A crawler's track unit rocks about its drive axle, and two rubber buffers end the motion. This part carries the buffers on the chassis. Positions are in mm from the axle centre, x rearward and y up.

1. It fits over a fixed 96 mm cylinder round the axle and lies against a flange. Four M10 bolts pass through at x ±52, y ±33.
2. The buffers are 40 mm in diameter and 38 mm long, each held by an M12 bolt. They stand at (52.1, -224.4) and (203.0, -109.0).
3. The track unit's peg, 35 mm in diameter, swings between them. It is fitted along its own axis from the chassis side, through this part's plane, at (140, -183).
4. A buffer takes up to 4.5 kN, square to its radius from the axle.
5. Sea water, sand and stones.
6. Sixteen a year.

Everything this part joins lies in one plane, so a flat plate does the job, laser cut from 12 mm S355 and powder coated. A 96.6 mm hole slips over the cylinder, and a ring of 76 mm radius holds the four M10 holes.

Two arms run down to the buffers and end in lobes of 22 mm radius. Between them a fork of 50 mm radius, centred on the peg's place, lets the peg and its screw through during assembly.

A stop at 4.5 kN and 230 mm radius twists the plate with 1,040 N m. The bolts stand 61.6 mm from the axle, so each takes 4.2 kN from the twist and up to 1.1 kN more from the push itself. On 10 × 12 mm of hole that is 44 N/mm². The same thickness gives the buffers' M12 threads one full diameter of engagement, so no nuts are needed behind the plate.

The part in OpenSCAD (millimetres):

```openscad
// Limiter plate.

$fn = 192;

AXLE_Z = 435;
CLEAR_10 = 11;
HUB_AT = [0, AXLE_Z];
STOP_POST_D = 35;
ROCK = 15;
BUFFER_D = 40;
FORK_R = 50;
PEG_AT = [140, 252];
PEG_R = norm(PEG_AT - HUB_AT);
PEG_ANGLE = atan2(PEG_AT[1] - AXLE_Z, PEG_AT[0]);
BUFFER_TURN = ROCK + 2 * asin((STOP_POST_D + BUFFER_D) / 4 / PEG_R);

function polar(r, angle, at = [0, 0]) = at + r * [cos(angle), sin(angle)];

BUFFERS_AT = [for (s = [-1, 1]) polar(PEG_R, PEG_ANGLE + s * BUFFER_TURN)];
HOUSING_D = 96;
CARRIER_BOLTS = [for (a = [-1, 1], b = [-1, 1]) [52 * a, 33 * b]];
LIMITER_T = 12;

module outline() {
    a = PEG_ANGLE - BUFFER_TURN;
    b = PEG_ANGLE + BUFFER_TURN;

    circle(76);
    for (p = BUFFERS_AT) translate(p) circle(22);
    polygon([
        polar(76, a - 72),
        polar(22, a - 72, BUFFERS_AT[0]),
        polar(22, PEG_ANGLE, BUFFERS_AT[0]),
        polar(22, PEG_ANGLE, BUFFERS_AT[1]),
        polar(22, b + 72, BUFFERS_AT[1]),
        polar(76, b + 72)
    ]);
}

module plate() {
    linear_extrude(LIMITER_T)
        difference() {
            outline();
            circle(HOUSING_D / 2 + 0.3);
            translate(polar(PEG_R, PEG_ANGLE)) circle(FORK_R); // the peg and its screw go in through the fork
            for (p = CARRIER_BOLTS) translate(p) circle(d = CLEAR_10);
            for (p = BUFFERS_AT) translate(p) circle(d = 12); // M12
        }
}

plate();
```
